We need 800 pins a year for the small hinges of a body-worn lifting frame. Each pin passes through an aluminium fork with outer faces 26.2 mm apart, 5 mm cheeks and 8 mm bores, and between the cheeks an eye with 8 mm PTFE-lined bushes swings up to 35° on it; the front cheek has a recess 12 mm across and 1.5 mm deep, and 3.35 mm is free behind the rear cheek. Brisk lifting tries to tip the eye in the fork with 65 N m, sweat gets in, and the pin must turn in the bushes rather than in the aluminium.

The tipping moment decides the material. Shared by cheeks 21.2 mm apart, 65 N m puts 3.1 kN on each end of the pin. About 6 mm of lever to the bush then gives some 18 N m, or roughly 370 MPa in an 8 mm pin. Heat-treated 42CrMo4 bar carries that, and nickel plating resists sweat.

It is a simple turned part. An 11 mm head, 1.5 mm thick, sits flush in the recess. The first 3 mm under it are 8.03 mm across and press into the front cheek, so the pin stays still there and the eye turns on it. The rest is 7.96 mm and slides through bushes and rear cheek.

Just behind the rear cheek is a groove 6 mm across for a standard retaining clip, so the joint can be opened again. The pin ends 2.3 mm beyond the fork, inside the free 3.35 mm. The head has a small centre hole.

The part in OpenSCAD (millimetres):

```openscad
// Hinge pin.

$fn = 96;

PLAY = 0.1;
RUN = 0.04;
LEAD = 0.4;
PIN_PRESS = 0.03;
PIN_D = 8;
PIN_HEAD = 11;
PIN_HEAD_T = 1.5;
PIN_END = 2.2;
CLIP_GROOVE = 6;
CLIP_T = 0.7;
PIN_CENTRE = [2, 2.5, 5];  // centre hole in the pin's head: across, deep, mouth
SOCKET_FORK = 26.2;

PIN_GRIP = SOCKET_FORK - PIN_HEAD_T + PLAY;
PIN_LAND = 3;

module pin() {
    head_r = PIN_HEAD / 2;
    run_r = (PIN_D - RUN) / 2;
    land_r = (PIN_D + PIN_PRESS) / 2;
    groove_r = CLIP_GROOVE / 2;
    hole_r = PIN_CENTRE[0] / 2;
    mouth_r = PIN_CENTRE[2] / 2;
    end = -PIN_GRIP - PIN_END;
    groove_end = -PIN_GRIP - CLIP_T - PLAY;

    rotate_extrude()
        polygon([
            [0, end],
            [run_r - LEAD, end],
            [run_r, end + LEAD],
            // groove for a DIN 6799 clip
            [run_r, groove_end],
            [groove_r, groove_end],
            [groove_r, -PIN_GRIP],
            [run_r, -PIN_GRIP],
            // tight in the fork, so that it turns in the bushes
            [run_r, -PIN_LAND],
            [land_r, -PIN_LAND],
            [land_r, 0],
            // head
            [head_r, 0],
            [head_r, PIN_HEAD_T - LEAD],
            [head_r - LEAD, PIN_HEAD_T],
            // centre hole, with a 90 degree countersink
            [mouth_r, PIN_HEAD_T],
            [hole_r, PIN_HEAD_T - (mouth_r - hole_r)],
            [hole_r, PIN_HEAD_T - PIN_CENTRE[1]],
            [0, PIN_HEAD_T - PIN_CENTRE[1]],
        ]);
}

pin();
```
